At the front of a robot's wrist the end of a reducer lies open, with its screw heads showing. Please close it off against chips, and give the fitter a zero mark to set the last axis by.

Everything is centred on the turning axis. The wrist's front face is flat out to 116 mm across and has four M4 threads on a 102 mm circle, at 45° to the mark. The reducer's fixed ring is flush with it, 85 mm across. Inside that, a 64 mm output turns.

The tool flange turns 7 mm in front of the face. It is 80 mm across and has its own mark on its rim. Both marks must be seen together at zero. There is no load. Yearly need: 120.

A flat ring is all that fits in the 7 mm gap. I cut it by laser from 3 mm 5052 sheet, which leaves 4 mm to the turning flange.

The inside is 65 mm, so it clears the output by 0.5 mm all round and leaves little room for chips. The outside is 115 mm, just within the wrist's flat face, so no edge overhangs.

The screws are countersunk M4. Raised heads would clear the flange, as they lie outside its rim, but chips would gather round them. 3 mm of sheet is enough for the countersink.

The zero mark is a 3 mm hole at 44 mm radius. That puts it 4 mm outside the flange's rim, where it can be seen beside the flange's own mark. Being cut in the same laser pass as the screw holes, it needs no marking step.

One screw hole is out of the even pattern, so that the ring goes on one way only. With four evenly spaced holes it would also go on a quarter or half turn out, and the axis would then be set wrong by 90° or 180°. Seen from the front, the first hole anticlockwise from the mark is at 50° instead of 45°, on the same circle. If the ring is turned wrong, two screws miss their threads by 4.4 mm, and their 4.5 mm holes give them only 0.25 mm each way.

The wrist's thread at that hole has to move from 45° to 50° too, which I ask of the wrist's designer. The other three stay.

The model, in CadQuery:

```python
"""Wrist collar. z runs forward along the turning axis, the wrist's front face is at z = 131, and the zero mark lies on +x."""

import math
import cadquery as cq

ZERO_MARK = 3
CLEARANCE = 4.5
COUNTERSINK = round(2.24 * 4, 1)


def polar(radius, angle, x=0, y=0):
    return x + radius * math.cos(math.radians(angle)), y + radius * math.sin(math.radians(angle))


TWIST_OUTPUT = 64
BODY_RADIUS = 60
BODY_END = 131
COLLAR_PATTERN = [polar(51, a) for a in (50, 135, 225, 315)]  # uneven, as the wrist's threads must be too, so that the ring goes on one way only
COLLAR_THICK = 3

result = (
    cq.Workplane("XY", origin=(0, 0, BODY_END))
    .circle((2 * BODY_RADIUS - 5) / 2)
    .circle((TWIST_OUTPUT + 1) / 2)
    .moveTo(44, 0)
    .circle(ZERO_MARK / 2)
    .extrude(COLLAR_THICK)
    .faces(">Z")
    .workplane(origin=(0, 0, 0))
    .pushPoints(COLLAR_PATTERN)
    .cskHole(CLEARANCE, COUNTERSINK, 90)
)
```
